Two lift carriages, one on each side of a stacking portal, must rise level although one geared motor drives both. This part links the motor to their chain sprockets. From the portal's middle, flange bearings of 30 mm bore are bolted to faces at 985 mm on each side, and reach 40 mm inwards. The sprockets' hubs, 42 mm long, are centred at 914 mm; the motor's hollow shaft, 137 mm long, has its key centred at 390 mm to one side. All bores are 30 mm; the sprockets and the motor have keyways for 8 x 7 mm keys, and the bearings grip with set screws. The load asks 88 Nm at each sprocket, on a chain radius of 64 mm; the motor is rated at 320 Nm. The carriages may differ by 2 mm. Five a year.

All the bores are 30 mm, so one plain bright bar of stainless 304 serves without steps or turning. It is sawn to 1,964 mm, 3 mm short of each bearing's mounting face, and three keyseats are milled.

The motor sits off centre, so one side has 780 mm more shaft to twist. At 88 Nm that is 0.011 rad, or 0.7 mm at the chain, within the 2 mm allowed.

The sprockets' keyseats are 40 mm long and lie inside the hubs. The motor's is 90 mm, because its key passes the full 320 Nm: 21.3 kN on 3 x 82 mm of flank is 87 MPa. A 40 mm key would see 222 MPa, more than the steel's yield of 210.

Each keyseat is 4 mm deep. Even if only 26 mm of diameter counted there, half the motor's torque would twist it with 46 MPa.

CAD program (CadQuery, mm):

```python
"""Lift shaft."""

import cadquery as cq

KEY = (8, 7, 40, 4)
LIFT_KEY = (8, 7, 90, 4)
SHAFT_D = 30
LIFT_SHAFT_L = 1964
LIFT_MOTOR_Y = 390
CHAIN_Y = 925


def keyseat(d, z, key=KEY):
    return (
        cq.Workplane("YZ")
        .workplane(offset=d / 2 - key[3])
        .center(0, z)
        .slot2D(key[2], key[0], 90)
        .extrude(key[3])
    )


LIFT_SEATS = (-CHAIN_Y + 10, CHAIN_Y - 10)

part = cq.Workplane("XY").circle(SHAFT_D / 2).extrude(LIFT_SHAFT_L / 2, both=True)
for z in LIFT_SEATS:
    part = part.cut(keyseat(SHAFT_D, z))
part = part.cut(keyseat(SHAFT_D, LIFT_MOTOR_Y, LIFT_KEY))

result = part
```
